The plate carries a 1 kg bullet camera and nods from 36 degrees down to 34 up about a drum 32.8 mm wide and 34.6 mm across. From the tilt axis (x forward, z up), a driven hub meets it 16.8 mm to one side with two M3 threads at x = ±6.75, and a 10 mm fixed journal carries it on the other; the camera's 1/4-20 UNC screw comes anywhere from x = 25.7 to 39.7, with a 4.8 mm locating stud at x = 3.7 whose 1.5 mm head lies under the plate. Tilted down, all 0.63 N m goes through the hub, and at the pan stops the front passes over an arm whose top is 20 mm below the axis; the head's roof is 19 mm below it, but only 17.8 mm under the cheek on the journal's side, it rains, and 30,000 are wanted a year.

The camera has to hang on both sides of the drum, so the plate is a U. I stamp it from 1.2 mm steel in a progressive die, which the yearly number pays for, and coat it against rain.

- The cheeks are 33.6 mm apart inside, 0.4 mm off the drum on each side. Round lobes of 17.3 mm radius surround the axis and pass over the roof, on the journal's side by only 0.5 mm before coating.
- The face lies 21.6 mm above the axis. That leaves 3.1 mm over the drum, room for the stud's head.
- The cheeks run forward as stiffening edges and taper to the nose at x = 48. They end at z = 15 there, which keeps them about 4 mm above the arm at full tilt down.
- The slot is 7 x 25.4 mm, which lets the 6.35 mm screw through after coating and covers its whole range.
- The hub side has two 3.4 mm holes. The other side has one of 10.4 mm, loose on its journal, so the coat and small errors of the bends don't make it bind.

The part in build123d (millimetres):

```python
"""Camera plate."""

from math import radians, tan
from build123d import *

DRAFT = 0.7
HEAD_D = 59
PIVOT_D = 10
SHEET, BEND_R = 1.21, 1
CHEEK_INSIDE, PLATE_TOP, PLATE_FRONT, PLATE_REAR = 16.8, 21.6, 48, -10.5
LOBE_R, NOSE_Z, NOSE_R, SWEEP_R, CORNER_R = 17.3, 15, 1.5, 49, 0.7
CHEEK_SCREW_X = 6.75
CHEEK_CLEAR = 3.4
SLOT_X, SLOT_W = (20.3, 45.7), 7  # takes a 1/4-20 UNC camera screw, with 6.8 left under the coat
STUD_X = 3.7
STUD_D = 4.8


def slope(length, angle=DRAFT):
    return abs(length) * tan(radians(angle))


CHEEK_SCREWS = [(side * CHEEK_SCREW_X, 0) for side in (1, -1)]


def rounds(places, d, start, end, plane=Plane.XY, draft=DRAFT, mode=Mode.ADD):
    """Bosses or cored holes: d across at start, narrowing by the draft toward end."""
    way = plane.z_dir if end > start else -plane.z_dir
    for place in places:
        foot = Plane(plane.from_local_coords(Vector(place) + Vector(0, 0, start)), x_dir=plane.x_dir, z_dir=way)
        length = abs(end - start)
        add(Solid.make_cone(d / 2, d / 2 - slope(length, draft), length, foot) if draft else Solid.make_cylinder(d / 2, length, foot), mode=mode)


def holes(places, d, start, end, plane=Plane.XY, draft=0):
    rounds(places, d, start, end, plane, draft, Mode.SUBTRACT)


def cheek_outline():
    """Seen from the side: a round lobe, and a sweep that runs out to the nose."""
    root = PLATE_TOP - SHEET - BEND_R
    with BuildSketch() as outline:
        with BuildLine():
            Polyline((0, 0), (PLATE_REAR, 0), (PLATE_REAR, root), (PLATE_FRONT, root), (PLATE_FRONT, NOSE_Z))
            RadiusArc((PLATE_FRONT, NOSE_Z), (LOBE_R, 0), -SWEEP_R)
            Line((LOBE_R, 0), (0, 0))
        make_face()
        Circle(LOBE_R)
        fillet(outline.vertices().sort_by_distance((PLATE_FRONT, NOSE_Z, 0))[0], NOSE_R)
        fillet([outline.vertices().sort_by_distance(near)[0] for near in ((LOBE_R, 0, 0), (PLATE_REAR, NOSE_Z, 0))], CORNER_R)
    return outline.sketch


PIVOT_HOLE_D, STUD_HOLE_D = PIVOT_D + 0.4, STUD_D + 0.1

root = PLATE_TOP - SHEET - BEND_R
with BuildPart() as plate:
    with BuildSketch(Plane.YZ.offset(PLATE_REAR)):
        RectangleRounded(2 * (CHEEK_INSIDE + SHEET), 2 * PLATE_TOP, BEND_R + SHEET)
        RectangleRounded(2 * CHEEK_INSIDE, 2 * (PLATE_TOP - SHEET), BEND_R, mode=Mode.SUBTRACT)
        with Locations((0, root)):
            Rectangle(HEAD_D, PLATE_TOP, align=(Align.CENTER, Align.MIN), mode=Mode.INTERSECT)
    extrude(amount=PLATE_FRONT - PLATE_REAR)
    for side in (1, -1):
        extrude(Plane.XZ.offset(side * CHEEK_INSIDE) * cheek_outline(), SHEET, dir=(0, -side, 0))
    with BuildSketch(Plane.XY.offset(PLATE_TOP)):
        with Locations((sum(SLOT_X) / 2, 0)):
            SlotOverall(SLOT_X[1] - SLOT_X[0], SLOT_W)
        with Locations((STUD_X, 0)):
            Circle(STUD_HOLE_D / 2)
    extrude(amount=-SHEET, mode=Mode.SUBTRACT)
    holes(CHEEK_SCREWS, CHEEK_CLEAR, 0, -HEAD_D, Plane.XZ)
    holes([(0, 0)], PIVOT_HOLE_D, 0, HEAD_D, Plane.XZ)

result = plate.part
```
